This piece joins up the car, puppy and airboat of a solar toy kit. Datum: car's rear axle, x forward, z = 0 on the gearbox wing's top. Millimetres.

- Wing: 12 wide, 2.4 thick, on the centreline, ending at x 23, with a Ø4.9 boss below at x 18.5. The gearbox body fills x < 10.3.
- Front axle: Ø1 wire at x 35, z −1.8. Wheel faces 35.4 apart. It goes in and out by hand, wheels on.
- Legs, from below, shoulders at z −3.6: tangs 8.5 × 5 × 4.3 at x 16.1, y ±12, rear outer corner cut 1.0; tangs 5 thick over x 33.3 to 39.25, y ±13.9, with Ø2.8 pins at x 35 up to z 4.2.
- Boat's posts: 8.5 × 5 × 3, with the same corner cut, into the first pair's places.
- Puppy's gearbox: Ø2.8 socket, 4.3 deep, mouth up at x 27, z −1.6.
- Panel link: 4.4 wide jaw for a Ø2.4 bar at x 44.5, z 5.8.

Children pull with up to 25 N. 300,000 a year.

Everything here is pushed on and pulled off by a child, so the piece is mostly seats joined by a 1.3 mm deck. I mould it in ABS, which is tough and springy enough for clips.

The leg seats are 0.03 mm tight on a straight 2.8 mm land behind a flared mouth. A small key fills the corner that the tangs at x 16.1 lack, so each goes in on its own side only.

Two ledges hook under the wing's edges from x 13 to 19, outside its boss, 0.05 mm tight. Each has a window above it, so the mould opens straight without slides. The axle lies in slots open downward, 1.2 mm wide. Two clips narrow to 0.7 mm, so each finger gives 0.15 mm as the wire passes.

A Ø2.8 peg under the deck carries the puppy's gearbox. At the front, a bumper hoop of Ø2.4 has its top bar at the link's pivot, and two gussets 4.7 mm apart guide the jaw.

The part in build123d (millimetres):

```python
"""Chassis."""

from math import copysign, radians, tan
from build123d import *

WALL = 1.1
DRAFT = 0.6
GRIP = 0.05  # hooks and clips, which give, are this much tight
PUSH = 0.03  # the seats of tangs are this much tight: about 25 N on and off
FACET_TIGHT, FACET_PLAY = 0.04, 0.01  # of a socket's facets: 15 to 35 N on a plain peg
PLAY = 0.2  # running fits
LAND = 2.8  # how far a seat that grips runs without draft
PEG_D, PEG_L = 2.8, 3.5  # the peg for the puppy's gearbox; the legs' pins share its diameter
SOCKET_OUTER = 4.8
PIVOT_D = 2.4  # bars that the link's jaws grip
TANG_W, TANG_T, TANG_L = 8.5, 5.0, 4.3  # the wide end of a leg
TANG_SEAT_L = TANG_L + 0.2
TANG_KEY = 1.0  # a front leg's tang has one corner cut off, so that it fits its own side of the chassis only
ROD_D = 1.0
WING_SPAN = 46
WING_W = 12
WING_T = 2.4
CHANNEL_W = 4.7
LEG_STEP = 1.7  # a rear leg is cut back to here above the puppy's wing, so that it goes in after the gearbox
FRONT_TANG, REAR_TANG = (-TANG_W / 2, TANG_W / 2), (-LEG_STEP, TANG_W / 2)
CHASSIS_Z, DECK_T, BLOCK_TOP = -3.6, 1.3, 4.2
SOCKET_ROOF = BLOCK_TOP - 1.6
BLOCK_L = TANG_W + 2 * WALL
REAR_BLOCK_X, REAR_SOCKET_Y, REAR_BLOCK_Y = 16.1, 12, (8.4, 15.6)
WHEELBASE, FRONT_SOCKET_Y, FRONT_BLOCK_Y = 35, 13.9, (6.0, 17.5)
HOOK_X, HOOK_Y = (13, 19), (4.4, (WING_W - GRIP) / 2)
CLIP_WINDOW_L, CLIP_Y, CLIP_T, CLIP_THROAT = 3.2, (8.1, 9.5), 0.9, 0.7  # two fingers under each fender's window let the front axle click in and out
AXLE_SEAT_D, FENDER_ROOF = ROD_D + PLAY, 1.8
BUMPER_X, BUMPER_Z, BUMPER_Y, BUMPER_LOW, BUMPER_SPLAY, BUMPER_HEEL_Y = 44.5, 5.8, 9.2, -2.2, 0.6, 11.8
HANGER_X, HANGER_Z = 27, -1.6  # the peg that carries the puppy's gearbox
LARGE_WHEEL_D = 18.6
SMALL_WHEEL_D = 15
AXLE_Z = (SMALL_WHEEL_D - LARGE_WHEEL_D) / 2
THROAT_Z = AXLE_Z - ROD_D / 2
CUT = Mode.SUBTRACT
SIDES = (1, -1)


def about(middle, size):
    return middle - size / 2, middle + size / 2


def shifted(span, by):
    return span[0] + by, span[1] + by


def grown(span, by):
    return span[0] - by, span[1] + by


def on_side(side, span):
    return side * span[0], side * span[1]


def level(x, y, z):
    """A plane at the first height of z that looks toward the second."""
    return Plane((x, y, z[0]), x_dir=(1, 0, 0), z_dir=(0, 0, 1 if z[1] > z[0] else -1))


def block(x, y, z, draft=0.0, r=0.0, mode=Mode.ADD):
    """A rectangle over the spans x and y, raised from z[0] to z[1]; draft narrows it on the way, or widens it if negative."""
    length, width, height = abs(x[1] - x[0]), abs(y[1] - y[0]), abs(z[1] - z[0])
    if draft < 0:
        more = 2 * height * tan(radians(-draft))
        length, width, z = length + more, width + more, z[::-1]
    with BuildSketch(level(sum(x) / 2, sum(y) / 2, z)) as plan:
        RectangleRounded(length, width, r) if r else Rectangle(length, width)
    return extrude(plan.sketch, height, taper=abs(draft), mode=mode)


def post(x, y, z, d, draft=0.0, tip=0.0, mode=Mode.ADD):
    """An upright pin or boss from z[0] to z[1], with a chamfer of tip at its far end."""
    height = abs(z[1] - z[0])
    end = d / 2 - height * tan(radians(draft))
    top = [(end, height - tip), (end - tip, height)] if tip else [(end, height)]
    return turned(level(x, y, z), [(0, 0), (d / 2, 0), *top, (0, height)], mode)


def grip_socket(x, y, z, d, flats=3, lead=0.2):
    """A faceted hole for a round pin of d, from its mouth at z[0] to z[1]. Only every third facet touches: the wall bends between these, so it grips lightly and springs back."""
    depth = abs(z[1] - z[0])
    with BuildPart() as bore:
        with BuildSketch(level(x, y, z)):
            RegularPolygon(d / 2 + FACET_PLAY + depth * tan(radians(DRAFT)), 3 * flats, major_radius=False)
        extrude(amount=depth, taper=DRAFT)
        with BuildSketch(level(x, y, z)):
            RegularPolygon((d - FACET_TIGHT) / 2, flats, major_radius=False)
        extrude(amount=depth, mode=Mode.INTERSECT)
    add(bore.part, mode=CUT)
    post(x, y, (z[0], z[0] + copysign(lead + d / 10, z[1] - z[0])), d + 2 * lead, 45, mode=CUT)


def corner(x, y, size, z, mode=Mode.ADD):
    """A drafted diamond from z[0] to z[1], which fills or takes off size along both sides of a rectangle's corner at x, y."""
    with BuildSketch(level(x, y, z)) as plan:
        RegularPolygon(size, 4)
    return extrude(plan.sketch, abs(z[1] - z[0]), taper=DRAFT, mode=mode)


def turned(plane, points, mode=Mode.ADD):
    """A profile of (radius, height) revolved about the plane's normal."""
    with BuildSketch(Plane(plane.origin, x_dir=plane.x_dir, z_dir=-plane.y_dir)) as profile:
        Polygon(*points, align=None)
    return revolve(profile.sketch, Axis(plane.origin, plane.z_dir), mode=mode)


def rod(start, end, d, mode=Mode.ADD):
    way = Vector(end) - Vector(start)
    with BuildSketch(Plane(start, z_dir=way)) as section:
        Circle(d / 2)
    return extrude(section.sketch, way.length, mode=mode)


def side_profile(points, y, mode=Mode.ADD):
    """A polygon of (x, z), drawn out over the span y."""
    with BuildSketch(Plane.XZ.offset(-max(y))) as profile:
        Polygon(*points, align=None)
    return extrude(profile.sketch, abs(y[1] - y[0]), dir=(0, -1, 0), mode=mode)


def seat_plan(x, y, tang=FRONT_TANG, more=0.0):
    """The spans of the seat for a tang whose leg stands at x, y, wider all round by more."""
    return grown(shifted(tang, x), more - PUSH / 2), about(y, TANG_T - PUSH + 2 * more)


def tang_seat(x, y, z, tang=FRONT_TANG):
    """The seat that grips a leg's tang: a lead-in from its mouth at z[0], then a straight land."""
    plan, land = seat_plan(x, y, tang), z[1] - copysign(LAND, z[1] - z[0])
    block(*plan, (land, z[0]), -3, mode=CUT)
    block(*plan, (land, z[1]), mode=CUT)


def clip_window(side, mode=Mode.ADD):
    """The window in a fender, down to the barbs of the axle's clip."""
    return block(about(WHEELBASE, CLIP_WINDOW_L), on_side(side, grown(CLIP_Y, 0.1)), (AXLE_Z + 0.1, BLOCK_TOP + 1), -DRAFT, mode=mode)


def wing_hooks(x, z):
    """Two ledges under the edges of a wing whose top lies at z, each with the window that forms it."""
    ledge = z - WING_T + GRIP
    for side in SIDES:
        block(x, on_side(side, (HOOK_Y[0], HOOK_Y[1] + 0.5)), (ledge, ledge - 1.2), DRAFT)
        block(x, on_side(side, HOOK_Y), (ledge, z + 3), -DRAFT, mode=CUT)


def hoop_line():
    """The bumper's centre line. Its feet turn outward before they run back"""
    corners = [(BUMPER_HEEL_Y, BUMPER_LOW), (BUMPER_Y + BUMPER_SPLAY, BUMPER_LOW), (BUMPER_Y, BUMPER_Z)]
    return FilletPolyline(*[(BUMPER_X, s * y, z) for s in SIDES for y, z in corners[::s]], radius=[1.7, 2.6, 2.6, 1.7])


rear, front = about(REAR_BLOCK_X, BLOCK_L), about(WHEELBASE, BLOCK_L)
seat_top = CHASSIS_Z + TANG_SEAT_L
with BuildPart() as blocks:
    for side in SIDES:
        block(rear, on_side(side, REAR_BLOCK_Y), (CHASSIS_Z, BLOCK_TOP - 0.4), DRAFT, r=1.2)
    fillet(blocks.faces().group_by(Axis.Z)[-1].edges(), 1.0)
with BuildPart() as fenders:
    for side in SIDES:
        block(front, on_side(side, FRONT_BLOCK_Y), (CHASSIS_Z, BLOCK_TOP), DRAFT)
    fillet(fenders.edges().group_by(Axis.Z)[-1].filter_by(Axis.Y), 3.4)
    fillet(fenders.faces().filter_by(lambda f: abs(f.center().Y) > FRONT_BLOCK_Y[1] - 0.2).edges().filter_by(lambda e: e.center().Z > CHASSIS_Z + 0.1), 0.8)
with BuildPart() as chassis:
    add(blocks.part)
    add(fenders.part)
    block((rear[0] + 0.2, rear[1] - 0.2), about(0, 2 * REAR_BLOCK_Y[0] + 1), (0, DECK_T))
    block((rear[1] - 1, front[1] - 0.1), about(0, 2 * FRONT_BLOCK_Y[0] + 1.2), (0, DECK_T))
    block((front[1] - WALL, front[1] - 0.1), about(0, 2 * FRONT_BLOCK_Y[0] + 1), (0, -2.4), 1)
    for side in SIDES:
        guide = on_side(side, (HOOK_Y[1], REAR_BLOCK_Y[0] + 0.5))
        block(HOOK_X, guide, (0, -WING_T + GRIP - 1.2), DRAFT)
        block((WING_SPAN / 2 + 0.2, front[0] + 0.5), on_side(side, (FRONT_BLOCK_Y[0] - 0.4, FRONT_BLOCK_Y[0] + 0.6)), (0, -2), 1)
        # Sockets for the puppy's front legs, each with a key in one corner
        y = side * REAR_SOCKET_Y
        tang_seat(REAR_BLOCK_X, y, (CHASSIS_Z, seat_top))
        block(*seat_plan(REAR_BLOCK_X, y, more=-0.1), (seat_top, SOCKET_ROOF), DRAFT, mode=CUT)
        corner(REAR_BLOCK_X - TANG_W / 2, y + side * TANG_T / 2, TANG_KEY - PLAY / 2, (SOCKET_ROOF, CHASSIS_Z))
        block(about(REAR_BLOCK_X, 3), about(side * (REAR_SOCKET_Y - 0.6), 1.6), (2, BLOCK_TOP + 1), mode=CUT)
        # Sockets for its rear legs, and the hollows of each fender
        y = side * FRONT_SOCKET_Y
        tang_seat(WHEELBASE, y, (CHASSIS_Z, seat_top), REAR_TANG)
        block(*seat_plan(WHEELBASE, y, REAR_TANG, -0.1), (seat_top, SOCKET_ROOF), 20, mode=CUT)
        grip_socket(WHEELBASE, y, (seat_top, BLOCK_TOP), PEG_D, lead=0.15)
        block((front[0] + WALL, WHEELBASE - LEG_STEP - WALL), about(y, TANG_T), (CHASSIS_Z, FENDER_ROOF), DRAFT, mode=CUT)
        hollow = on_side(side, (FRONT_BLOCK_Y[0] + WALL, CLIP_Y[1] + 1))
        block(about(WHEELBASE, TANG_W - 0.2), hollow, (CHASSIS_Z, FENDER_ROOF), DRAFT, mode=CUT)
    # The front axle runs under the heads of six open slots, and clicks in and out past the barbs of two clips
    with BuildSketch(Plane.XZ):
        with Locations((WHEELBASE, AXLE_Z)):
            Circle(AXLE_SEAT_D / 2)
            Rectangle(AXLE_SEAT_D, 4, align=(Align.CENTER, Align.MAX))
    extrude(amount=FRONT_BLOCK_Y[1] + 1, both=True, mode=CUT)
    barb = [(CLIP_WINDOW_L / 2, AXLE_Z + 0.1), (CLIP_THROAT / 2, THROAT_Z), (CLIP_THROAT / 2, THROAT_Z - 0.3), (1.0, CHASSIS_Z)]
    for side in SIDES:
        block(about(WHEELBASE, CLIP_WINDOW_L + 2 * CLIP_T + 0.2), on_side(side, CLIP_Y), (FENDER_ROOF, CHASSIS_Z), DRAFT)
        clip_window(side, CUT)
        side_profile([(WHEELBASE + s * x, z) for s in SIDES for x, z in barb[::s]], on_side(side, grown(CLIP_Y, 0.1)), CUT)
    wing_hooks(HOOK_X, 0)
    block(about(WHEELBASE, 4), about(0, 3), (-1, 3), mode=CUT)
    post(HANGER_X, 0, (0, HANGER_Z), SOCKET_OUTER - 0.6, 2)
    post(HANGER_X, 0, (HANGER_Z, HANGER_Z - PEG_L), PEG_D, tip=PEG_L - LAND)
    post(HANGER_X, 0, (DECK_T, -1), 1.8, mode=CUT)
    # Bumper: its top bar is the link's pivot
    with BuildLine() as hoop:
        hoop_line()
    with BuildSketch(Plane(hoop.line @ 0, z_dir=hoop.line % 0)):
        Circle(PIVOT_D / 2)
    sweep(path=hoop.line)
    for side in SIDES:
        heel = (BUMPER_X, side * BUMPER_HEEL_Y, BUMPER_LOW)
        with Locations(heel):
            Sphere(PIVOT_D / 2 + 0.1)
        rod(heel, (front[1] - 0.6, *heel[1:]), PIVOT_D - 0.2)
        block((front[1] - 0.4, BUMPER_X - 1.6), about(heel[1], WALL), (BUMPER_LOW, CHASSIS_Z), DRAFT)
        block((front[1] - 0.4, BUMPER_X + 0.9), on_side(side, (CHANNEL_W / 2, CHANNEL_W / 2 + 1.2)), (BUMPER_Z, -2.9), DRAFT)

result = chassis.part
```
